- Carries a satellite antenna (25 g, upright) and a radio antenna (16 g, hanging) beside the tank of a spraying drone, on the right.
- Datum: the aircraft's centre, on the lower frame plate's inner face; x forward, y outward to the right, z up.
- Both antennas share an axis at x = 40, y = 257. The upper one has an M10 stud 10 mm long, with a nut 16 mm across flats. The lower one hangs from a separate round cap, 47 mm across, welded on at z = 0.
- Frame: two plates, with inner faces at z = 0 and 54. Both have 4.5 mm holes at (-34.3, 150.5) and (95, 156).
- An arm sleeve of 44 mm diameter passes between the rear holes and the antennas; the front holes lie on the antennas' side of it. Its axis is at z = 27, runs through (-15, 178) and points 35° outward from straight aft. It slides in afterwards and must not be touched.
- Two 1.8 mm antenna leads run into the frame near the front hole.
- Vibration at 40 to 53 Hz, rain, sun. 4,000 a year.

The antennas weigh little, so stiffness and the arm in the way decide the shape. I mould one hollow piece in PA6-GF30, open underneath, with 2.4 mm walls.

Two feet fill the 54 mm between the plates and take 4.2 mm tapping screws from above and below, so the outrigger is held like a frame post. From the rear foot a beam about 15 mm wide bridges the arm. Its arch has 23 mm radius, 1 mm more than the sleeve. At full thrust, 196 N, the arm bends up about 0.14 mm here, and the moulding can be 0.2 mm out in height. Together they would close a gap of 0.3 mm; of this one, about 0.66 mm stays. Above the arch's crown, 12 mm of beam remains. Outside the plates the beam rises to z = 62, which gives it depth again over the arch. A curved strut from the front foot makes a triangle with it and stops the antennas from swinging fore and aft.

The pod is 47 mm across to meet the cap, and necks to 33 mm at the top, with four ribs at the shoulder. A 10.3 mm hole takes the stud. The leads lie inside the strut and leave through a small window by its foot. The open underside would let them drop out, so a dab of silicone at each end of the strut fixes them to its wall, with no slack between. The welded cap shuts in both antennas' nuts, so an antenna can't be changed alone: one replaces the whole outrigger, with both antennas and their leads.

The model, in CadQuery:

```python
"""Right outrigger, drawn as the left one and mirrored at the end. Here y points left, and the lower plate's inner face is at z = 259."""

import math
import cadquery as cq

UP = cq.Vector(0, 0, 1)
PILOT = 3.3  # pilot holes of 4.2 tapping screws


def tan(degrees):
    return math.tan(math.radians(degrees))


def oblong(x0, x1, y0, y1, r=0):
    return [(x1, y0, r), (x1, y1, r), (x0, y1, r), (x0, y0, r)]


ARM_Z = 286
ARM_CROSS, ARM_HEADING = 240, 145
SLEEVE_D = 44
FRAME_GAP = 54
FLOOR_Z, CEILING_Z = ARM_Z - FRAME_GAP / 2, ARM_Z + FRAME_GAP / 2  # the plates' inner faces
POD_STATION, POD_OUT, POD_D, POD_SHOULDER, POD_NECK_D, POD_TOP = 311, 96, 47, 324, 33, 360
BEAM_HALF, BEAM_FOOT, BEAM_TOP, BEAM_UNDER = 7, -34, 321, 279
STRUT = [(88, 150, 5), (102, 150, 5), (100, 186, 12), (58, 198, 20), (18, 227), (8, 213), (52, 184, 10), (86, 176, 4)]
STRUT_FOOT, STRUT_DOOR = (95, 156), 171
STUD_D = 10

FLAT = cq.Plane.XY()
REAR = cq.Plane.XY(origin=(ARM_CROSS, 0, 0)).rotated((0, 0, ARM_HEADING))
POD = cq.Plane(REAR.toWorldCoords((POD_STATION, 0, 0)), REAR.yDir * -1, UP)  # x runs from the arm out to the left antenna


def outline(points, z=0, grow=0, on=FLAT):
    """A closed wire from corners (x, y, radius), z above the plane, each side moved outward by grow."""
    if sum(p[0] * q[1] - q[0] * p[1] for p, q in zip(points, [*points[1:], points[0]])) < 0:
        points = points[::-1]
    flat = [cq.Vector(p[0], p[1], 0) for p in points]
    sketch = cq.Workplane(on).workplane(offset=z)
    for k, p in enumerate(flat):
        a, b = (p - flat[k - 1]).normalized(), (flat[(k + 1) % len(flat)] - p).normalized()
        corner = p + (a + b).cross(UP) * (grow / (1 + a.dot(b)))
        radius = points[k][2] if len(points[k]) > 2 else 0
        if radius:
            radius = max(radius + math.copysign(1, a.cross(b).z) * grow, 0.5)
        half = a.getAngle(b) / 2
        start = corner - a * (radius * math.tan(half))
        sketch = sketch.lineTo(start.x, start.y) if k else sketch.moveTo(start.x, start.y)
        if radius:
            mid = corner + (b - a).normalized() * (radius * (1 / math.cos(half) - 1))
            end = corner + b * (radius * math.tan(half))
            sketch = sketch.threePointArc(mid.toTuple(), end.toTuple())
    return sketch.close()


def drafted(points, z0, z1, draft=1, grow=0, on=FLAT):
    """A wall that narrows by its draft from z0 to z1."""
    foot = outline(points, z0, grow, on).val()
    head = outline(points, z1, grow - abs(z1 - z0) * tan(draft), on).val()
    return cq.Workplane(obj=cq.Solid.makeLoft([foot, head]))


def peg(at, d, z0, z1, draft=0.5):
    """A round boss or core pin, d across at z0."""
    height = abs(z1 - z0)
    return cq.Workplane(obj=cq.Solid.makeCone(
        d / 2, d / 2 - height * tan(draft), height, cq.Vector(*at, z0), cq.Vector(0, 0, math.copysign(1, z1 - z0))
    ))


def plan_spot(x, y=0):
    return POD.toWorldCoords((x, y, 0)).toTuple()[:2]


OUTRIGGER_FEET = [plan_spot(BEAM_FOOT), STRUT_FOOT]
POD_AT = plan_spot(POD_OUT)


def outrigger_form(wall):
    """The left outrigger's outer form, or with a wall the room inside it."""
    hump = -15
    pod = (
        cq.Workplane("XZ", origin=(*POD_AT, 0))
        .polyline([
            (0, FLOOR_Z),
            (POD_D / 2 - wall, FLOOR_Z),
            (POD_D / 2 - 0.8 - wall, POD_SHOULDER - wall / 2),
            (POD_NECK_D / 2 - wall, POD_SHOULDER + 8 - wall / 2),
            (POD_NECK_D / 2 - 0.4 - wall, POD_TOP - wall),
            (0, POD_TOP - wall),
        ])
        .close()
        .revolve(360, (0, 0, 0), (0, 1, 0))
    )
    return (
        drafted(oblong(BEAM_FOOT - 7, POD_OUT, -BEAM_HALF, BEAM_HALF, 6), FLOOR_Z, CEILING_Z - wall, 0.6, -wall, POD)
        .union(drafted(oblong(hump, POD_OUT + 5, -BEAM_HALF - 1, BEAM_HALF + 1, 4), FLOOR_Z, BEAM_TOP - wall, 0.6, -wall, POD))
        .union(drafted(STRUT, FLOOR_Z, CEILING_Z - wall, 0.6, -wall))
        .union(pod)
    )


def outrigger_arches():
    upright = cq.Plane(POD.origin, POD.xDir, POD.yDir * -1)
    r = SLEEVE_D / 2 + 1  # the arm bends up under thrust, and must not touch
    arch = [(-r - 0.8, FLOOR_Z - 1), (-r, ARM_Z + r, r - 0.4), (r, ARM_Z + r, r - 0.4), (r + 0.8, FLOOR_Z - 1)]
    under = [(r + 7, FLOOR_Z - 1), (r + 22, BEAM_UNDER, 8), (POD_OUT - POD_D / 2 - 1.5, BEAM_UNDER), (POD_OUT - POD_D / 2 - 1, FLOOR_Z - 1)]
    return [outline(profile, on=upright).extrude(half, both=True) for profile, half in ((arch, 12), (under, 30))]


def make_left_outrigger():
    outrigger = outrigger_form(0).cut(outrigger_form(2.4))
    outrigger = outrigger.union(peg(OUTRIGGER_FEET[0], 9.6, FLOOR_Z, CEILING_Z - 1, -0.5))
    outrigger = outrigger.union(drafted(
        oblong(STRUT_FOOT[0] - 5.4, STRUT_FOOT[0] + 5.4, STRUT_FOOT[1] - 4.6, STRUT_FOOT[1] + 4.4, 2), FLOOR_Z, CEILING_Z - 1, -0.5
    ))
    for angle in range(45, 360, 90):
        radial = cq.Plane.XY(origin=(*POD_AT, 0)).rotated((0, 0, angle))
        outrigger = outrigger.union(drafted(
            oblong(POD_NECK_D / 2 - 1.5, POD_D / 2 - 1.5, -2, 2, 1.5), POD_SHOULDER + 1, POD_TOP - 8, 1, on=radial
        ))
    for arch in outrigger_arches():
        outrigger = outrigger.cut(arch)
    # the leads' way out; silicone holds them to the strut's wall
    outrigger = outrigger.cut(drafted(
        oblong(STRUT_FOOT[0] + 1, STRUT_FOOT[0] + 12, STRUT_DOOR - 6, STRUT_DOOR + 6), FLOOR_Z, FLOOR_Z + 8, 3
    ))
    for foot in OUTRIGGER_FEET:
        outrigger = outrigger.cut(peg(foot, PILOT, FLOOR_Z, ARM_Z - 1.5)).cut(peg(foot, PILOT, CEILING_Z, ARM_Z + 1.5))
    stud = cq.Workplane("XY", origin=(*POD_AT, POD_TOP - 2.4)).circle((STUD_D + 0.3) / 2).extrude(2.4)
    return outrigger.cut(stud)


part = make_left_outrigger()

result = part.mirror("XZ")
```
